To help lift a prosthetic forearm, a spring must give about 3.6 N m at 234° of wind and still keep some pull at 27°, through 300 strokes a day for five years. It works between an arbor of 11.9 mm, with a 1.5 mm slot 3.3 mm from the axis and a flat 4.7 mm from it, and a cup in a 42.6 mm bore, whose fixed bar spans radii from 17.55 to 19.5 mm over 100°, after a nose of 25° that falls away from the spring, and whose thin wall leaves a radius of 20 mm over 125°, beginning 25° past the bar; along the axis there are 15 mm between the cup's floor and the disc that closes it. The spring must not push the arbor aside; 150 are needed a year.

The task sets a rate of about 15.5 N mm a degree. The strip is 1.2 × 14 mm and 499 mm long, of which the 455 mm between the arbor's slot and the bar bend: 210 000 × 14 × 1.2³ / (12 × 455) = 930 N mm a radian, or 16.2 a degree. At 234° that is 3.8 N m, some 5% over the task, which is no more than 0.02 mm in the strip's thickness would make. At full wind the even bending stress is 6 × 3800 / (14 × 1.2²) = 1130 MPa, so it is spring steel, wound soft and then hardened and tempered to 50 HRC. Fatigue life is to be tested.

The program draws the spring as fitted, at 170° of wind. Formed to that shape, it would have only 64° of wind at full wind and give about 1.0 N m. It must be formed more open, with 0.0065 per mm less curvature all along the 455 mm: the half turn of 15.2 mm radius, for one, to 16.8 mm.

The 14 mm width leaves 1 mm of the axial room. Partly wound, eleven half turns at 1.5 mm pitch keep 0.3 mm between the coils; at full wind that narrows to about 0.14 mm. As the spring slackens to 27°, the outermost of the eleven, of 15.2 mm radius, opens to 16.6 mm, and its outer face to 17.2 mm. The bar leaves 17.55 mm, so it doesn't hold the coil back and make the spring push the arbor aside. The thin wall is closer: the half turn that leads to the tail, of 17.8 mm radius, opens to 19.8 mm, and if it bends evenly, its outer face comes to 20.2 mm from the axis at the wall's far end, where the wall leaves 20 mm. Below about 40° of wind it would then lean on the wall and push the arbor a little aside, so there this need isn't surely met. The first spring must be watched for it in its cup; if it touches, the wall must be bored 0.3 mm deeper.

One turn more, of thicker strip, would give about the same pull at less stress: thirteen half turns of 1.3 mm strip bear only 990 MPa. But at 27° their outermost, of 16.8 mm radius, would want to open to 18.1 mm, and its outer face to 18.8 mm, which is 1.2 mm more than the bar leaves. The bar would hold it back on one side, so that the spring would push the arbor aside, and grease doesn't cure this. The thinner strip pays for its room with the higher stress, which makes the fatigue test all the more necessary.

Both ends are built in, because a loose hook would bend the spring unevenly and push it aside. The inner end turns through a wide 3.3 mm bend deep into the arbor's slot. The tail lies round the outside of the bar for 100° and hooks over its end, in a bend of 1.55 mm radius that fits the end's 0.95 mm.

CAD program (CadQuery, mm):

```python
"""Spiral spring. Its inner end lies deep in the arbor's slot, and its tail round the cup's bar. Both ends are built in, so that it bends evenly and its coils stay apart. Drawn as fitted, at 170° of wind, not as formed. Z is the arbor's axis, with the cup's floor at 5.5 and the disc at -9.5; the bar's 100° begin at +X."""

import math

import cadquery as cq

STRIP_T, STRIP_W, SPIRAL_START, SPIRAL_PITCH, SPIRAL_HALF_TURNS, SPIRAL_STATION = 1.2, 14, 7.3, 1.5, 11, -1.9
INNER_HOOK_R = 3.3
INNER_HOOK_TIP = -0.9
TAIL_R, TAIL_ARC, OUTER_HOOK_R, OUTER_HOOK_TIP = 20.1, 100, 1.55, 0.45  # the spring's tail lies round the outside of the cup's bar
SPIRAL_END = SPIRAL_START + SPIRAL_HALF_TURNS * SPIRAL_PITCH / 2


def spiral_radii():
    """Of each half turn; the last one opens out to the tail."""
    return [*(SPIRAL_START + SPIRAL_PITCH * (k + 0.5) / 2 for k in range(SPIRAL_HALF_TURNS)), (SPIRAL_END + TAIL_R) / 2]


def polar(centre, r, angle):
    """The point at a radius and an angle in degrees about a centre."""
    a = math.radians(angle)
    return centre[0] + r * math.cos(a), centre[1] + r * math.sin(a)


# The strip's middle line, as arcs that run on from one another: centre, radius, first and last angle
arcs = []
end, angle = (SPIRAL_START - INNER_HOOK_R, -INNER_HOOK_R), -90
for r, turn in ((INNER_HOOK_R, 90), *((r, 180) for r in spiral_radii()), (TAIL_R, TAIL_ARC), (OUTER_HOOK_R, 90)):
    centre = polar(end, -r, angle)
    arcs.append((centre, r, angle, angle + turn))
    angle += turn
    end = polar(centre, r, angle)

# Out along the strip's outer side, round the tail's tip, and back along the inner side
out = STRIP_T / 2
profile = (
    cq.Workplane("XY", origin=(0, 0, SPIRAL_STATION))
    .moveTo(INNER_HOOK_TIP, -INNER_HOOK_R - out)
    .lineTo(SPIRAL_START - INNER_HOOK_R, -INNER_HOOK_R - out)
)
for centre, r, a0, a1 in arcs:
    profile = profile.threePointArc(polar(centre, r + out, (a0 + a1) / 2), polar(centre, r + out, a1))
profile = (
    profile.polarLine(OUTER_HOOK_TIP, angle + 90)
    .polarLine(STRIP_T, angle + 180)
    .polarLine(OUTER_HOOK_TIP, angle - 90)
)
for centre, r, a0, a1 in reversed(arcs):
    profile = profile.threePointArc(polar(centre, r - out, (a0 + a1) / 2), polar(centre, r - out, a0))

result = profile.lineTo(INNER_HOOK_TIP, -INNER_HOOK_R + out).close().extrude(STRIP_W / 2, both=True)
```
